This part closes a belt reducer on a stone router, carries its motor and holds the upper end of the pinion shaft. 180 a year.

Datum: shaft axis on the housing's rim; x toward the motor.
- Housing outline: radius 91 about the axis, running to a nose 100 wide that ends at x 176.8. Inside it is open for the belt: radius 76 about the axis, narrowing to radius 24 about the motor's.
- A bearing, 42 x 12, stands up from the rim. It must slide in, and it loads its seat with up to 2.1 kN.
- Pins of 8 mm at (−83.5, 0) and (64, 64); M6 thread at (64, −64).
- NEMA 34 motor at x 126.8: face 12 above the rim, pilot 73, M6 holes 69.6 square. It must shift 3 each way along x to tension the belt, and lift out with its 34 mm pulley on.
- Four M8 screws pass down at radius 83.5 and 60, 120, 240 and 300°. The whole reducer shifts 1.5 each way along x beneath them.
- Damp and stone dust.

The bearing decides the thickness. A 12.2 deep seat, a little relief above the inner ring and 2.5 of closed roof make 16. Under the motor the plate steps down to the required 12.

I mill it in two set-ups from 6061 plate, which stands the damp unpainted. The bearing seat and pin holes are cut in the same set-up, because together they line the shaft up with the housing. The seat is 42.02, so the lid slides off for a new belt and leaves the bearing on its shaft. Even 2.1 kN on 42 x 12 is only about 4 MPa.

The motor's pilot hole is a slot 73.2 wide with 3 of travel each way, and the pulley passes through it easily. The four motor holes are slotted to match. Underneath, two grooves 6.5 deep run along x. Each takes a zinc-plated steel strip, 80 x 10 x 5, with two M6 threads 69.6 apart, so the belt can be tightened from above. Four loose nuts would be cheaper, but the two nearer the shaft, at (92, ±34.8), would sit wholly over the housing's open room and drop onto the belt when their screws came out. A strip rests on the housing's rim from about x 108 outward, and its middle stays beyond x 120, so it can't tip in. To change a motor, slacken the belt, take the four screws out and lift the motor off; the lid stays on. When the lid itself comes off, leave the motor on it to hold the strips. The M8 holes are slots too, with 1.5 of travel each way for the reducer's own shift.

CAD program (build123d, mm):

```python
"""Reducer lid."""

import math
from build123d import *

UP = (0, 0, 1)
DOWN = (0, 0, -1)
SIDES = (-1, 1)
HANG = (Align.CENTER, Align.CENTER, Align.MAX)
CLEAR = {3: 3.4, 4: 4.5, 5: 5.5, 6: 6.6, 8: 9, 10: 11, 12: 13}
STRIP = (80, 10, 5)  # steel, with two M6 threads for the motor's screws: length, width, thickness
DOWEL_SLIP = 8.02
LEAD_IN = 0.5
BELT_PITCH = 5
BIG_TEETH = 90
SMALL_TEETH = 18
REDUCER_BELT = 110
REDUCER_R = 91
REDUCER_NOSE = 50
REDUCER_CORNER = 12
LID_T = 16
MOTOR_SEAT_T = 12
STRIP_GROOVE = 6.5
REDUCER_BOLT_R, REDUCER_BOLT_ANGLES = 83.5, (60, 120, 240, 300)
REDUCER_DOWELS, LID_SCREWS = ((-83.5, 0), (64, 64)), ((64, -64),)
TENSION = 3  # a motor slides so far each way
MESH_SET = 1.5
BEARING = BEARING_BORE, BEARING_D, BEARING_W, BEARING_RING, BEARING_SHOULDER = 20, 42, 12, 27, 36  # 6004 and 7004
BEARING_FREE = BEARING_D + 0.02
MOTOR_S = 86
MOTOR_HOLES = 69.6
MOTOR_PILOT = 73


def at(point, out=UP):
    """A place whose z points out of the face."""
    return Location(Plane(point, z_dir=out))


def grid(along, across, x=0, y=0):
    return [(x + u * along / 2, y + v * across / 2) for u in SIDES for v in SIDES]


def polar(radius, angles):
    return [(radius * math.cos(math.radians(a)), radius * math.sin(math.radians(a))) for a in angles]


def level(points, z):
    return [(x, y, z) for x, y in points]


def pitch_radius(teeth):
    return teeth * BELT_PITCH / (2 * math.pi)


def centre_distance(first, second, belt):
    r1, r2, c = pitch_radius(first), pitch_radius(second), belt * BELT_PITCH / 4
    for _ in range(40):
        a = math.asin((r1 - r2) / c)
        c = (belt * BELT_PITCH - r1 * (math.pi + 2 * a) - r2 * (math.pi - 2 * a)) / (2 * math.cos(a))
    return c


REDUCER_C = centre_distance(BIG_TEETH, SMALL_TEETH, REDUCER_BELT)
REDUCER_BOLTS = polar(REDUCER_BOLT_R, REDUCER_BOLT_ANGLES)


def drilled(points, out, d, depth):
    with Locations(*[at(p, out) for p in points]):
        Cylinder(d / 2, depth, align=HANG, mode=Mode.SUBTRACT)


def seat(points, out, d, depth):
    """A bore that fits, with its lead-in."""
    drilled(points, out, d, depth)
    with Locations(*[at(p, out) for p in points]):
        Cone(d / 2, d / 2 + LEAD_IN, LEAD_IN, align=HANG, mode=Mode.SUBTRACT)


def block(x, y, z, mode=Mode.ADD):
    """A box between two values on each axis."""
    with Locations((sum(x) / 2, sum(y) / 2, sum(z) / 2)):
        Box(abs(x[1] - x[0]), abs(y[1] - y[0]), abs(z[1] - z[0]), mode=mode)


def span(size, middle=0):
    return middle - size / 2, middle + size / 2


def band_outline(circles, z=0):
    """The outline that a band takes round circles (x, y, r), given anticlockwise."""
    turns = []
    for (x, y, r), (u, v, q) in zip(circles, circles[1:] + circles[:1]):
        turns.append(math.atan2(v - y, u - x) - math.acos((r - q) / math.hypot(u - x, v - y)))
    on = lambda c, a: (c[0] + c[2] * math.cos(a), c[1] + c[2] * math.sin(a))
    with BuildSketch(Plane.XY.offset(z)) as sketch:
        with BuildLine():
            for k, c in enumerate(circles):
                a, b = turns[k - 1], turns[k]
                ThreePointArc(on(c, a), on(c, a + (b - a) % math.tau / 2), on(c, b))
                Line(on(c, b), on(circles[(k + 1) % len(circles)], b))
        make_face()
    return sketch.sketch


def reducer_outline():
    corner = REDUCER_NOSE - REDUCER_CORNER
    return band_outline([(0, 0, REDUCER_R), (REDUCER_C + corner, -corner, REDUCER_CORNER), (REDUCER_C + corner, corner, REDUCER_CORNER)])


def mesh_slots():
    with BuildSketch() as slots:
        with Locations(*REDUCER_BOLTS):
            SlotCenterToCenter(2 * MESH_SET, CLEAR[8])
    return slots.sketch


def motor_slots(x, y, turn, width):
    """Slots for a motor's four screws, along the belt."""
    with BuildSketch() as slots:
        with Locations(*grid(MOTOR_HOLES, MOTOR_HOLES, x, y)):
            SlotCenterToCenter(2 * TENSION, width, turn)
    return slots.sketch


def pilot_slot(x, y, turn):
    with BuildSketch() as slot:
        with Locations((x, y)):
            SlotCenterToCenter(2 * TENSION, MOTOR_PILOT + 0.2, turn)
    return slot.sketch


def strip_grooves():
    """Along the belt, so that each strip reaches the housing's rim; 3.5 more at each end clears its square corners."""
    with BuildSketch() as grooves:
        with Locations(*[(REDUCER_C, y) for y in span(MOTOR_HOLES)]):
            RectangleRounded(STRIP[0] + 2 * TENSION + 7, STRIP[1] + 0.3, 3.5)
    return grooves.sketch


LID_STEP = REDUCER_C - MOTOR_S / 2 - TENSION - 2

with BuildPart() as lid:
    extrude(reducer_outline(), LID_T, dir=UP)
    block((LID_STEP, 2 * REDUCER_C), span(2 * REDUCER_R), (MOTOR_SEAT_T, LID_T), Mode.SUBTRACT)
    seat([(0, 0, 0)], DOWN, BEARING_FREE, BEARING_W + 0.2)
    drilled([(0, 0, 0)], DOWN, BEARING_SHOULDER, BEARING_W + 1.5)
    extrude(pilot_slot(REDUCER_C, 0, 0), LID_T, mode=Mode.SUBTRACT)
    extrude(motor_slots(REDUCER_C, 0, 0, CLEAR[6]), LID_T, mode=Mode.SUBTRACT)
    extrude(strip_grooves(), STRIP_GROOVE, mode=Mode.SUBTRACT)
    extrude(mesh_slots(), LID_T, mode=Mode.SUBTRACT)
    drilled(level(LID_SCREWS, 0), DOWN, CLEAR[6], LID_T)
    seat(level(REDUCER_DOWELS, 0), DOWN, DOWEL_SLIP, LID_T)

result = lid.part
```
